This part keeps a 36 mm ball from lifting out of its seat when someone picks up a 21.6 kg machine by the tower on that ball. It drops into a 48 mm bore on top of the plastic seat, which ends 1.6 mm below the ball's centre, and may rise to the bore's rim 16 mm above the centre. Four M8 set screws with 5.5 mm dogs hold it, at right angles, 9.5 mm above the centre, their tips 20 mm from the axis. The ball's 24 mm neck tilts 12 degrees every way, up to a stop outside this part, and an O-ring of 35.6 × 2.5 mm must wipe the ball at its equator. Rain and grease; 1,500 a year.

Lifting the machine loads the ring with 212 N, which any steel bears; prying at the tower's stop can load it harder and is to be tested. Turning decides the steel: every face is round, and free-cutting steel makes it quickly. Zinc keeps the rain off.

The outside is 47.9 mm, an easy fit in the bore. Inside, a spherical face of 18.06 mm radius clears the ball by 0.06. Above it the throat opens as a cone of 13 degrees, one more than the neck's tilt, so the neck never pries on the ring. The narrowest opening is about 29.5 mm: the 24 mm neck passes through, the 36 mm ball does not.

At the lower end a recess 40.2 mm across and 3.2 mm high holds the O-ring, with the seat as its floor. A groove 5.7 mm wide and 40 mm at its bottom takes the dogs all the way round, so the ring needs no aligning.

CAD program (build123d, mm):

```python
"""Ball ring."""

import math
from build123d import *

LEAD_IN = 0.5
BALL_Z = 197
SOCKET_TOP = 213
GRUB_Z = 206.5
BALL_D = 36
BALL_PLAY = 0.06
BALL_SWING = 12
NECK_D = 24
NECK_SWING = BALL_SWING + 1
RING_D = 47.9
RING_GROOVE = (40, 5.7)
RING_GLAND = (40.2, 3.2)
SOCKET_Z1 = SOCKET_TOP - BALL_Z
SEAT_TOP = -RING_GLAND[1] / 2


def tan(degrees):
    return math.tan(math.radians(degrees))


def outline(points, radius=0):
    """A sketch of a polygon with rounded corners."""
    with BuildSketch() as sketch:
        with BuildLine():
            Polyline(*points, close=True)
        make_face()
        if radius:
            fillet(sketch.vertices(), radius)
    return sketch.sketch


def half_section(points):
    """A profile of (radius, z) points, to be revolved about Z."""
    return Plane.XZ * outline(points)


def throat(z):
    """Radius of the cone that clears the stud's neck."""
    return NECK_D / 2 / math.cos(math.radians(NECK_SWING)) + z * tan(NECK_SWING)


r, (groove, width), z = RING_D / 2, RING_GROOVE, GRUB_Z - BALL_Z
with BuildPart() as ring:
    revolve(half_section([(RING_GLAND[0] / 2, SEAT_TOP), (r - LEAD_IN, SEAT_TOP), (r, SEAT_TOP + LEAD_IN), (r, z - width / 2), (groove / 2, z - width / 2), (groove / 2, z + width / 2), (r, z + width / 2),
                          (r, SOCKET_Z1 - LEAD_IN), (r - LEAD_IN, SOCKET_Z1), (throat(SOCKET_Z1), SOCKET_Z1), (throat(-SEAT_TOP), -SEAT_TOP), (RING_GLAND[0] / 2, -SEAT_TOP)]))
    Sphere(BALL_D / 2 + BALL_PLAY, mode=Mode.SUBTRACT)

result = ring.part
```
